Design the bridge that carries the front of a model truck's body. The body has two latches there, each with a 27 x 32 mm base. They sit on level pads at x = ±68; take the point midway between the pad faces as datum, y rearward, z square to the pads.

Each latch puts a peg and a sprung hook down through the pad, together 16 mm in x and 17.6 mm in y. The hook's 1 mm barb closes 6.15 mm below the pad face, at the outboard side.

The bridge stands on the front face of a damper tower, which leans back 38° from z. M3 screws come through it from behind at (±20, -11.2, -20.2) and reach 6 mm past its face. The tower's top edge is at z = -15.4.

When the truck rolls onto its roof, each pad takes 100 N downward. The piece must flex in a crash and not shatter. 60,000 a year.

Crashes ask for toughness, so this is plain PA6, injection moulded as a channel open below, with a 3 mm roof and walls of about 2.7 mm, thinning to about 2 mm where they slant towards the neck.

The load hangs 45 mm outboard of the legs, so the channel is deepest there, 12 mm, and tapers to 6 mm at the pads. At 100 N a pad that gives about 27 MPa, both beside the leg and at the narrow neck at x = 44.

Each pad is 32 x 36 mm, a little larger than the latch. Its window is 16.4 x 18 mm, with a rim that makes the pad 6 mm deep there; the barb then closes with 0.15 mm to spare.

Two legs reach down in front of the tower, cut to its 38° slope so that they lie flat on it. They are cored from above to avoid thick lumps. Their screw holes slant to the mould's opening, so they are drilled afterwards, 2.5 mm across and 7 mm deep.

The model, in FreeCAD:

```python
"""Front body mount. z = 0 on its pads; a channel that is deepest over its two legs, which lie against the tower."""

import math

import FreeCAD as App
import Part
from FreeCAD import Vector

DRAFT, WALL = 0.7, 2.5
PILOT = 2.5
TYRE_R = 54
KICK_UP = 30
AXLE_BACK = 6.5
AXLE_UP = 14.5
TOWER_Y = 3
X_AXIS, Z_AXIS = Vector(1, 0, 0), Vector(0, 0, 1)
NOSE = App.Placement(Vector(0, 0, TYRE_R), App.Rotation(X_AXIS, -KICK_UP)) * App.Placement(
    Vector(0, -AXLE_BACK, -AXLE_UP), App.Rotation()
)
LATCH_X = 68
PAD_H = 6
WINDOW = (16.4, 18)
MOUNT_DEPTH = 12
FRONT_MOUNT = App.Placement(Vector(0, 38, 134), App.Rotation(X_AXIS, 8))
MOUNT_LEG_X, FRONT_LEG_SCREW = 20, 80
SIDES = (1, -1)


def both(*half):
    """Corners on the +x side, and their mirror images."""
    return [*half, *((-c[0], *c[1:]) for c in reversed(half))]


def oblongs(w, h, spots, r):
    """Rectangles with rounded corners, centred on the spots."""
    return [
        [(x + i * w / 2, y + j * h / 2, r) for i, j in ((-1, -1), (1, -1), (1, 1), (-1, 1))]
        for x, y in spots
    ]


def ring(corners, inset, z):
    """The wire at height z through counterclockwise corners (x, y, radius), moved inwards by inset."""
    points = []
    for i, (x, y, r) in enumerate(corners):
        before, after = corners[i - 1], corners[(i + 1) % len(corners)]
        u = Vector(x - before[0], y - before[1], 0).normalize()
        v = Vector(after[0] - x, after[1] - y, 0).normalize()
        corner = Vector(x, y, z) + Z_AXIS.cross(u + v) * (inset / (1 + u.dot(v)))
        if r == 0:
            points.append((corner,))
            continue
        # An outer corner gets tighter, an inner one wider.
        r += -inset if u.cross(v).z > 0 else inset
        half_turn = u.getAngle(v) / 2
        reach = r * math.tan(half_turn)
        middle = corner + (v - u).normalize() * (r / math.cos(half_turn) - r)
        points.append((corner - u * reach, middle, corner + v * reach))

    edges = []
    for a, b in zip(points, points[1:] + points[:1]):
        if len(a) == 3:
            edges.append(Part.Arc(*a).toShape())
        edges.append(Part.LineSegment(a[-1], b[0]).toShape())
    return Part.Wire(edges)


def pad(outlines, z0, z1, draft=DRAFT):
    """The outlines at z0, drawn to z1 with draft."""
    inset = abs(z1 - z0) * math.tan(math.radians(draft))
    return [Part.makeLoft([ring(c, 0, z0), ring(c, inset, z1)], True, True) for c in outlines]


LEG_HOLE = 7

# The face of the tower, as its body mount sees it.
tower = FRONT_MOUNT.inverse() * NOSE * App.Placement(Vector(0, TOWER_Y, 0), App.Rotation(X_AXIS, 90))
y = -9


def plan(t):
    """The outline of the channel, t inside its outer face."""
    corners = both(
        (30, y - 11 + t, 4),
        (44, t - 9, 6),
        (LATCH_X - 16 + t / 2, t - 18, 4),
        (LATCH_X + 16 - t, t - 18, 4 - t),
        (LATCH_X + 16 - t, 18 - t, 4 - t),
        (LATCH_X - 16 + t / 2, 18 - t, 4),
        (44, 9 - t, 6),
        (30, y + 11 - t, 4),
    )
    return [corners]


behind_face = Part.makeBox(99, 300, 30, Vector(-99 / 2, -150, -30))
behind_face.Placement = tower
legs = [
    leg.cut(behind_face)
    for leg in pad(oblongs(6.1, 21, [(s * MOUNT_LEG_X, y) for s in SIDES], 0), 0, -27)
]

side = both((28, -MOUNT_DEPTH), (LATCH_X - 10, -PAD_H), (LATCH_X + 20, -PAD_H), (LATCH_X + 20, 1))
side_view = Part.Face(
    Part.makePolygon([Vector(x, -300, z) for x, z in [*side, side[0]]])
).extrude(Vector(0, 600, 0))

latches = [(s * LATCH_X, 0) for s in SIDES]
windows = pad(oblongs(*WINDOW, latches, 0), -PAD_H, 0, 0.55)

leg_holes = []
for s in SIDES:
    hole = Part.makeCylinder(PILOT / 2, LEG_HOLE + 1, Vector(s * MOUNT_LEG_X, FRONT_LEG_SCREW, -1))
    hole.Placement = tower
    leg_holes.append(hole)

mount = (
    pad(plan(0), 0, -MOUNT_DEPTH)[0]
    .cut(pad(plan(WALL + 0.2), -MOUNT_DEPTH, -3)[0])
    .common(side_view)
    .fuse(legs)
    .fuse(pad(oblongs(WINDOW[0] + 2 * WALL, WINDOW[1] + 2 * WALL, latches, 2), -3, -PAD_H))
    .removeSplitter()
    .cut(windows)
    .cut(pad(oblongs(2.4, 10, [(s * MOUNT_LEG_X, y - 3) for s in SIDES], 1), 0, -MOUNT_DEPTH))
    .cut(pad(oblongs(2.2, 10, [(s * MOUNT_LEG_X, y + 3) for s in SIDES], 1), 0, -5))
    .cut(leg_holes)
    .removeSplitter()
)

result = mount
Part.show(result)
```
